This is the dark skirt round the rear end of a robot base, 200 a year. Heights are from the floor, lengths from the wheel axle. It lies on a steel rail, 30 to 70 mm high, whose outside has flanks 316 mm from the centreline, R88 corners and an R523 end centred 69 mm ahead of the axle. The rail has M4 threads at 42 mm height: at 9 and 27 degrees each way for the bumper, and on the flanks at 205 mm. Bumper leads pass at 18 degrees each way.

The floor plate's underside is at 25 mm. The shell above is open up to 152 mm. Wheel arches have radius 116 mm about the axle, 95 mm high. Seen from behind, a 74 x 56 mm stop-button recess sits 20.5 degrees right at 108 mm, and a brake release 10 degrees left at 105 mm, with a 10 mm spindle and M4 screws 22 mm above and below. Expect knocks.

At 200 a year a mould this wide doesn't pay. The shape curves in one direction only, so I rout a flat strip of 3 mm ABS with all its openings and bend it hot over a form. A laser would melt the edges and give off hydrogen cyanide. ABS takes knocks and needs no paint.

The strip runs from 25 to 158 mm high: it hides the floor plate's edge and ends behind the shell, 6 mm above the edge of its opening, so no gap shows. Its ends are cut to R116.5 round the wheel arches. The steel rail backs it where the bumper pushes.

Hot bending is less exact than cutting, so the bumper's M4 screws pass 5.5 mm holes, which give 0.75 mm each way. The two M4 screws on the flanks lie beyond the corner bends, where 4.5 mm holes would give only 0.25 mm each way, so theirs are 5.5 mm too. Their 7.6 mm button heads alone would at full offset overlap such a hole by only 0.3 mm on one side, so each gets a 12 x 1 mm washer. An M4 x 8 screw still reaches through the rail's 4 mm. The leads get 9 mm holes. The stop recess has 0.4 mm all round, and the release spindle a 14 mm hole with two 4.5 mm screw holes.

The part in build123d (millimetres):

```python
"""Rear fascia, drawn turned round: its end points to -y, the base's front. z = 0 is the floor, and x = y = 0 the middle of the wheel axle."""

from math import cos, hypot, radians, sin, tan
from build123d import *

SIDES = (1, -1)  # right then left, or rear then front
CLEAR = {3: 3.4, 4: 4.5, 5: 5.5, 6: 6.6, 8: 9, 10: 11}  # ISO 273 clearance holes
BASE_X, FLANK, FLANK_ANGLE, CORNER_R, NOSE_R = 328, 476, 31, 100, 535
NOSE_CENTRE = (FLANK - NOSE_R) / cos(radians(FLANK_ANGLE))
WALL = 3
SEAM = 0.5
VISOR_X0 = 58
VISOR_X1 = 100
VISOR_Z = 114
FASCIA_INSET, FASCIA_Z1 = 9, 158
BUMPER_SCREW_Z = 42
BUMPER_SCREW_ANGLES = (-27, -9, 9, 27)
BUMPER_LEAD = 18
SKIRT_SCREW_Y = 205
ARCH_R = 116
BASE_STOP_ANGLE = 20.5
BASE_STOP_Z = 108
BASE_BEZEL = (74, 56)
SOUNDER_ANGLE, SOUNDER_Z, SOUNDER_D = 13.5, 121, 12
RELEASE_ANGLE = -10
RELEASE_Z = 105
RELEASE_HOLE = 14
RELEASE_SCREWS = [(0, e * 22) for e in SIDES]
CHARGE_ANGLE = -23
CHARGE_ROWS = (92, 122)
CHARGE_PINS = (-42, -14, 14, 42)
CHARGE_SPOTS = [(u, z) for z in CHARGE_ROWS for u in CHARGE_PINS]
FLOOR_Z0 = 25
WHEEL_D = 190
AXLE_Z = WHEEL_D / 2
X, Y, Z = Vector(1, 0, 0), Vector(0, 1, 0), Vector(0, 0, 1)
CUT = Mode.SUBTRACT


def both(half):
    """The corners of a symmetric outline, from those of its right half."""
    return [*half, *[(-p[0], *p[1:]) for p in reversed(half) if p[0]]]


def outline(corners):
    """A sketch through corners (u, v) or (u, v, radius)."""
    points = [p[:2] for p in corners]
    if sum(a[0] * b[1] - a[1] * b[0] for a, b in zip(points, points[1:] + points[:1])) < 0:
        points.reverse()
    with BuildSketch() as sketch:
        Polygon(*points, align=None)
        for r in sorted({p[2] for p in corners if len(p) > 2 and p[2]}):
            spots = [p for p in corners if p[2:] == (r,)]
            fillet([v for v in sketch.vertices() if any(hypot(v.X - p[0], v.Y - p[1]) < 1e-5 for p in spots)], r)
    return sketch.sketch


def circles(d, spots=((0, 0),)):
    with BuildSketch() as sketch:
        with Locations(*spots):
            Circle(d / 2)
    return sketch.sketch


def slots(length, width, spots=((0, 0),), turn=0):
    with BuildSketch() as sketch:
        with Locations(*spots):
            SlotOverall(length, width, rotation=turn)
    return sketch.sketch


def folded(path, t, r=0):
    """The section of sheet that lies to the left of a path, bent at each corner to the inside radius r or to the corner's own."""
    points = [Vector(*p[:2]) for p in path]
    ways = [(b - a).normalized() for a, b in zip(points, points[1:])]
    near, far = [], []
    for corner, p, a, b in zip(path, points, ways[:1] + ways, ways + ways[-1:]):
        q, turn, inner = p + Z.cross(a + b) * (t / (1 + a.dot(b))), a.cross(b).Z, corner[2] if len(corner) > 2 else r
        radii = (0, 0) if abs(turn) < 1e-9 else (inner + t, inner) if turn > 0 else (inner, inner + t)
        near.append((p.X, p.Y, radii[0]))
        far.append((q.X, q.Y, radii[1]))
    return outline(near + far[::-1])


def prism(axis, sketch, a, b, mode=Mode.ADD):
    """Extrudes a sketch from a to b along an axis; its coordinates are (y, z), (x, z) or (x, y)."""
    low = min(a, b)
    plane, way = {"x": (Plane.YZ.offset(low), X), "y": (Plane.XZ.offset(-low), Y), "z": (Plane.XY.offset(low), Z)}[axis]
    extrude(sketch.moved(plane.location), amount=abs(b - a), dir=way, mode=mode)


def holes(axis, d, a, b, spots=((0, 0),)):
    prism(axis, circles(d, spots), a, b, CUT)


def pierce(place, sketch, depth):
    extrude(sketch.moved(place), amount=depth, both=True, mode=CUT)


def at(point, way=Z, across=None):
    """The place with its origin at a point, its z along way and its x along across."""
    return Plane(Vector(point), across or (Y if abs(way.X) > 0.99 else X if abs(way.X) < 0.01 else Z.cross(way)), way).location


def end_turn(end):
    """Turns what is laid out for the rear (1) to the front (-1)."""
    return Rot(0, 0, 0 if end > 0 else 180)


def on_nose(angle, inset, z, end=-1):
    """A place on the curved end of the base, z outward and y up."""
    way = Vector(sin(radians(angle)), -cos(radians(angle)))
    return end_turn(-end) * at(Vector(0, -NOSE_CENTRE, z) + way * (NOSE_R - inset), way, Z.cross(way))


def plan_corners(inset, end):
    """Corner, nose and corner of one end of the base, that far inside its widest outline."""
    x, a = BASE_X - inset, radians(FLANK_ANGLE)
    apex = (FLANK - inset) / cos(a)
    return [(end * u, end * v, r) for u, v, r in both([(x, apex - x * tan(a), CORNER_R - inset), (0, apex, NOSE_R - inset)])]


def band(inset, t, start, end=-1):
    """A strip round one end of the base, from that far off the axle."""
    corners = [(x, y, r - t) for x, y, r in plan_corners(inset, end)]
    return folded([(corners[0][0], end * start), *corners, (corners[-1][0], end * start)], t)


def visor_notch(inset):
    """It narrows toward the nose's centre, so that its edges are square to the sheet."""
    k = 1 - inset / NOSE_R
    return outline(both([(k * (VISOR_X0 - 8), VISOR_Z - SEAM, 6), (k * VISOR_X1, FASCIA_Z1 + 2)])).moved(on_nose(0, FASCIA_INSET + inset, 0)).face()


front = False

with BuildPart() as p:
    prism("z", band(FASCIA_INSET, WALL, 80), FLOOR_Z0, FASCIA_Z1)
    holes("x", 2 * ARCH_R + 1, -400, 400, [(0, AXLE_Z)])
    holes("x", CLEAR[5], -400, 400, [(-SKIRT_SCREW_Y, BUMPER_SCREW_Z)])  # M4 under 12 mm washers, with play for the hot bends
    for angle in BUMPER_SCREW_ANGLES:
        pierce(on_nose(angle, FASCIA_INSET, BUMPER_SCREW_Z), circles(CLEAR[5]), 8)
    for s in SIDES:
        pierce(on_nose(s * BUMPER_LEAD, FASCIA_INSET, BUMPER_SCREW_Z), circles(9), 8)
    pierce(on_nose(BASE_STOP_ANGLE, FASCIA_INSET, BASE_STOP_Z), slots(*[v + 0.8 for v in BASE_BEZEL]), 8)
    if front:
        pierce(on_nose(SOUNDER_ANGLE, FASCIA_INSET, SOUNDER_Z), circles(SOUNDER_D), 8)
        pierce(on_nose(CHARGE_ANGLE, FASCIA_INSET, 0), circles(14, CHARGE_SPOTS), 8)
        loft([visor_notch(inset) for inset in (-15, 15)], ruled=True, mode=CUT)
    else:
        for sketch in (circles(RELEASE_HOLE), circles(CLEAR[4], RELEASE_SCREWS)):
            pierce(on_nose(RELEASE_ANGLE, FASCIA_INSET, RELEASE_Z), sketch, 8)

result = p.part
```
